- Holds one bearing of a chain-drive shaft in a climbing robot; 80 a year.
- Bearing: 6004-2RS, 20 × 42 × 12 mm. Its outer ring must not turn or creep.
- Mounts on the inner face of a 5 mm aluminium track plate with a 36 mm hole. Three countersunk M5 × 16 screws come through the plate on a 56 mm circle.
- At some places a 20 × 30 × 5 mm shaft seal sits on the plate's side of the bearing, in the same part.
- A sprocket hub turns 15 mm from the plate's inner face. On that side feet pass 70 mm from the shaft's axis. On the plate's outer side their rollers pass 20 mm from the axis and 0.7 mm off the plate, so nothing may stand proud there.
- Radial load: half of the chain's 2.1 kN peak pull.
- Spray and dirt reach the outside of the plate.

A 5 mm plate is too thin to seat a 12 mm bearing, so the seat goes into a round flange of its own. It is turned from a sawn slug of 6061-T6, with seat and spigot on one axis, and tapped in a jig.

A 36 mm spigot, 4 mm long and 0.04 mm under size, centres it in the plate. So the screws only clamp. The bearing's bore is 0.01 mm under 42 mm, a light press fit. On 42 mm aluminium grows about 0.0005 mm more than steel per degree, so in the sun, 20 °C above room temperature, the press is gone. The ring is therefore also set with retaining compound, kept off the bearing's seals, and that keeps it from creeping. Half the chain's peak, 1,050 N on 42 × 12 mm, is only 2 MPa.

A 2 mm floor stops the bearing. With the spigot it makes a 30 mm throat 6 mm deep, which takes the 5 mm seal. The flange is 14 mm high and leaves 1 mm to the sprocket hub. At 68 mm across it has 3.5 mm of metal outside each M5 thread.

CAD program (build123d, mm):

```python
"""Bearing housing."""

import itertools
import math
from typing import NamedTuple
from build123d import *

UP, DOWN = (0, 0, 1), (0, 0, -1)
TOP = (Align.CENTER, Align.CENTER, Align.MAX)
SLIP, LEAD_IN = 0.04, 0.5  # off the diameter of a shaft that slides in; chamfer of a seat
BEARING_FIT = 0.01  # interference of a ball bearing's seat
TRACK_BEARING = (20, 42, 12)  # 6004-2RS
HOUSING_D, HOUSING_H, HOUSING_SPIGOT, HOUSING_SPIGOT_H, HOUSING_THROAT, HOUSING_PCD = 68, 14, 36, 4, 30, 56
PITCH = {3: 0.5, 4: 0.7, 5: 0.8, 6: 1, 8: 1.25, 10: 1.5, 12: 1.75}


class Bore(NamedTuple):
    """A hole from a face: drilled, reamed, bored or tapped. A blind thread is drilled three pitches deeper."""

    at: tuple
    along: tuple
    d: float
    depth: float
    kind: str = "drill"
    pitch: float = 0
    sink: float = 0
    blind: bool = False

    @property
    def mouth(self):
        return facing(self.at, -Vector(self.along))


def facing(at, way):
    return Plane(origin=at, z_dir=way).location


def tapped(spots, m, depth, along=DOWN, blind=False, pitch=None):
    return [Bore(at, along, m, depth, "tap", pitch or PITCH[m], blind=blind) for at in spots]


def drill(*tables):
    """Cuts these holes in the part that is being built."""
    for _, alike in itertools.groupby(itertools.chain(*tables), key=lambda h: h[2:]):
        alike = list(alike)
        hole = alike[0]
        with Locations([h.mouth for h in alike]):
            Cylinder(hole.d / 2, hole.depth, align=TOP, mode=Mode.SUBTRACT)
            if hole.blind:
                Cylinder((hole.d - hole.pitch) / 2, hole.depth + 3 * hole.pitch, align=TOP, mode=Mode.SUBTRACT)
            if hole.sink:
                Cone(hole.d / 2, hole.sink / 2, (hole.sink - hole.d) / 2, align=TOP, mode=Mode.SUBTRACT)


def polar(r, angle, about=(0, 0)):
    return about[0] + r * math.cos(math.radians(angle)), about[1] + r * math.sin(math.radians(angle))


def circle_of(count, pcd, start=0, about=(0, 0)):
    return [polar(pcd / 2, start + k * 360 / count, about) for k in range(count)]


def level(spots, z):
    return [(x, y, z) for x, y in spots]


def rounded(corners, radius):
    with BuildSketch() as outline:
        area = sum(p[0] * q[1] - p[1] * q[0] for p, q in zip(corners, corners[1:] + corners[:1]))
        Polygon(*(corners if area > 0 else corners[::-1]), align=None)
        if radius:
            fillet(outline.vertices(), radius)
    return outline.sketch


def half_section(profile):
    """A closed (radius, z) profile, ready to revolve about Z."""
    return Plane.XZ * rounded(profile, 0)


HOUSING_FLOOR, HOUSING_BORE = HOUSING_H - TRACK_BEARING[2], TRACK_BEARING[1] - BEARING_FIT
HOUSING_PROFILE = [
    (HOUSING_THROAT / 2, -HOUSING_SPIGOT_H), (HOUSING_SPIGOT / 2 - LEAD_IN, -HOUSING_SPIGOT_H), ((HOUSING_SPIGOT - SLIP) / 2, LEAD_IN - HOUSING_SPIGOT_H), ((HOUSING_SPIGOT - SLIP) / 2, 0),
    (HOUSING_D / 2, 0), (HOUSING_D / 2, HOUSING_H - 0.5), (HOUSING_D / 2 - 0.5, HOUSING_H),
    (HOUSING_BORE / 2 + LEAD_IN, HOUSING_H), (HOUSING_BORE / 2, HOUSING_H - LEAD_IN), (HOUSING_BORE / 2, HOUSING_FLOOR), (HOUSING_THROAT / 2, HOUSING_FLOOR),
]
HOUSING_THREADS = tapped(level(circle_of(3, HOUSING_PCD), 0), 5, HOUSING_H, UP)

with BuildPart() as housing:
    revolve(half_section(HOUSING_PROFILE), Axis.Z)
    drill(HOUSING_THREADS)

result = housing.part
```
